Background: a field robot's deck stands on two welded towers, which also hold the upper ends of the dampers. Each tower has two of these uprights.

Requirements:
- Stand between a foot plate and a top plate, 559 mm apart. The foot plate has a 10 mm hole under each upright.
- Centres 224 mm apart across the robot. A 2 mm web sheet joins the pair on their centre plane.
- A 4 mm cheek plate laps 12 mm onto the outer face, from 166 mm above the foot to the top.
- Worst load, one wheel striking a bump: the cheek pulls up with 6.7 kN, 125 mm from the upright's axis, and the upright's total pull is 14 kN.
- The deck braces the tower's top along the robot.
- Eight a year, welded and painted, for outdoor use.

The load is mostly bending: 6.7 kN × 125 mm = 840 N m. It also comes with some sideways force, and both cheek and web need flat faces to weld to. A square tube suits all of that better than a round tube or an open channel.

A 40 × 40 × 3 mm section has a modulus of about 4.7 cm³, so bending gives 180 MPa. The 14 kN pull adds 33 MPa. S235 yields at 235 MPa, so a free-standing upright would have little in hand; this size relies on the deck bracing the top. With a 2 mm wall, bending alone would reach yield.

The tube is sawn square to 559 mm and has no holes. The hole in the foot plate vents it during welding. With no handed features, all four uprights are the same piece.

The part in CadQuery (millimetres):

```python
"""Tower post."""

import cadquery as cq

RAIL_TOP = 250
PAD_T = 12
FOOT_T = 12
TOP_T = 8
POST = 40
POST_WALL = 3
POST_Z = RAIL_TOP + PAD_T + FOOT_T
PROFILE = 30
DECK_Z = 875
DECK_T = 4
FRAME_TOP = DECK_Z - DECK_T
FRAME_UNDER = FRAME_TOP - PROFILE
TOWER_TOP = FRAME_UNDER - TOP_T


def tube(w, h, wall, length):
    """A welded box section with its corner radii."""
    outer = cq.Workplane("XY").rect(w, h).extrude(length).edges("|Z").fillet(1.5 * wall)
    inner = (
        cq.Workplane("XY")
        .rect(w - 2 * wall, h - 2 * wall)
        .extrude(length)
        .edges("|Z")
        .fillet(0.5 * wall)
    )
    return outer.cut(inner)


POST_L = TOWER_TOP - POST_Z

result = tube(POST, POST, POST_WALL, POST_L)
```
